Fibre ribbons enter a splice tray and are tied down with a cable tie. The strap would crush them, so we need something soft round them that still lets the tie hold them against a 10 N pull.

It takes up to four ribbons, each 3.1 × 0.3 mm, stacked flat. They are continuous, so it must go on from the side. It lies on the tray's floor, which is the datum. The strap is 2.5 mm wide and 1 mm thick, and the tie's head is 5 × 4.7 mm and 3.6 mm high. The strap comes up through two 3.3 mm holes with centres 7 mm apart, one on each side. The cover slides past 8.4 mm above the floor, so what lies under the strap may be 7 mm high. Up to 25 mm of length is free.

Three go in each pack, 60,000 a year. Damp air, −20 to 70 °C.

A soft tube with a slit along it goes on from the side and spreads the strap's squeeze. I choose black EPDM, which stays flexible in the cold and grips the ribbons by friction.

Four ribbons make a stack of 3.1 × 1.2 mm, 3.3 mm over the corners. The bore is 3.6 mm and the slit 0.8 mm. When the tie pulls the slit shut, the bore's girth drops from 11.3 to 10.5 mm, which is a 3.3 mm circle. It closes just as it meets the stack, and further pull on the tie then grips. Whether that holds 10 N without loss in the fibre is to be tested.

The wall is 0.95 mm, which makes the outside 5.5 mm. That fits between straps rising from holes 7 mm apart and stays under the height limit. The tie's head must sit beside the sleeve: on top, it would reach 8.8 mm even with the slit shut, and catch the cover at 8.4 mm. At 19 mm long it reaches well past the 2.5 mm strap on both sides.

It is extruded with its slit and cut to length, so there is nothing to mould.

The part in OpenSCAD (millimetres):

```openscad
// Slit sleeve, standing on end with its axis along z. In the tray it lies on its side on the floor.

$fn = 96;

eps = 0.01;

sleeve_d = 5.5;
sleeve_bore = 3.6;
sleeve_l = 19;
sleeve_slit = 0.8;  // with the slit shut, the bore just takes four ribbons of 3.1 x 0.3

module sleeve() {
    linear_extrude(sleeve_l)
        difference() {
            circle(d = sleeve_d);
            circle(d = sleeve_bore);
        }
}

module slit() {
    translate([0, -sleeve_slit / 2, -eps])
        cube([sleeve_d, sleeve_slit, sleeve_l + 2 * eps]);
}

difference() {
    sleeve();
    slit();
}
```
